- A plasma chamber on a microscope runs at up to 70 °C. This part surrounds it, so that a 12 mm test finger can't reach the wall, and lets room air cool it.
- Datum: the chamber's axis and the face of the block behind it.
- Rear: stands on the block in a 65.1 mm bore in a 1.2 mm aluminium foot.
- Front: takes an aluminium rim with a 62.9 mm spigot, 2 mm long. The rim adds 1.7 mm of length, and a clamp begins 61.4 mm from the block.
- It slides on from the front over a 55 mm flange, after a 19 mm branch pipe has been fitted. The pipe points up, 18 mm from the block. The foot is open 22 mm wide there.
- The pipe's clamp begins 37.7 mm from the axis.
- Handling loads only.
- 300 a year, without press tools.

Air has to pass and a finger must not, so this is a perforated tube. It is cut flat from 1 mm 5052 sheet, which rolls and welds well, then rolled, seam-welded and powder-coated after welding. None of this needs a press tool.

- **Size.** It is 65 mm outside and 58.5 mm long. The 63 mm bore passes the flange with 4 mm all round, and the rim ends 1.2 mm short of the clamp.
- **Holes.** There are 503 of 2.5 mm in 13 staggered rings. The pattern is about 25% open, and its webs are 2.3 mm wide. The rings leave out two holes on each side of the slot, 8.35 and 16.65 mm from the block. Their centres would lie only about 0.7 mm from the slot's edge, so they would break through it and leave sharp points that can cut a finger. The holes that stay keep over 1 mm of metal to the slot.
- **Slot.** It is 22 mm wide and open at the rear, so the guard slides past the branch with 1.5 mm each side. The largest opening left, in the corner between branch and block, takes a 9.8 mm ball.
- **Seam.** It runs on from the slot's end, so only 29.5 mm needs welding. A plain band 7 mm wide keeps holes out of the bead.

CAD program (build123d, mm):

```python
"""Guard. Rolled from punched sheet; the welded seam and the branch's slot lie toward +x."""

from math import hypot, radians
from build123d import *

UP = (Align.CENTER, Align.CENTER, Align.MIN)
BRANCH_X = -18
GUARD_D, GUARD_L, GUARD_T, SLOT_W, SEAM_BAND = 65, 58.5, 1, 22, 7
VENT_D, GUARD_ROUND, GUARD_RINGS, GUARD_PITCH, GUARD_FIRST = 2.5, 42, 13, 4.15, 4.2
SLOT_AT = -BRANCH_X


def radial(angle, z, r):
    """A place on a cylinder about Z that looks outward."""
    return Rot(0, 0, angle) * Location((r, 0, z), (0, 90, 0))


def staggered(count, rings, first, pitch):
    """Angles and heights of staggered holes round a shell; none lies on the seam at 0 degrees."""
    return [(360 / count * (k + ring % 2 / 2), first + ring * pitch) for ring in range(rings) for k in range(1 - ring % 2, count)]


def guard_holes():
    """The guard's holes, less those that the branch's slot and the plain band along the seam take. Each keeps a sheet's thickness of metal to the slot."""
    def stays(angle, z):
        across = radians(min(angle, 360 - angle)) * (GUARD_D - GUARD_T) / 2
        return across > SEAM_BAND / 2 and hypot(across, max(z - SLOT_AT, 0)) > (SLOT_W + VENT_D) / 2 + GUARD_T
    return [hole for hole in staggered(GUARD_ROUND, GUARD_RINGS, GUARD_FIRST, GUARD_PITCH) if stays(*hole)]


with BuildPart() as guard:
    Cylinder(GUARD_D / 2, GUARD_L, align=UP)
    Hole(GUARD_D / 2 - GUARD_T)
    with BuildSketch(Plane.YZ):
        SlotCenterToCenter(2 * SLOT_AT, SLOT_W, rotation=90)
    extrude(amount=GUARD_D, mode=Mode.SUBTRACT)
    with Locations(*[radial(*hole, GUARD_D / 2) for hole in guard_holes()]):
        Cylinder(VENT_D / 2, 3 * GUARD_T, mode=Mode.SUBTRACT)

result = guard.part
```
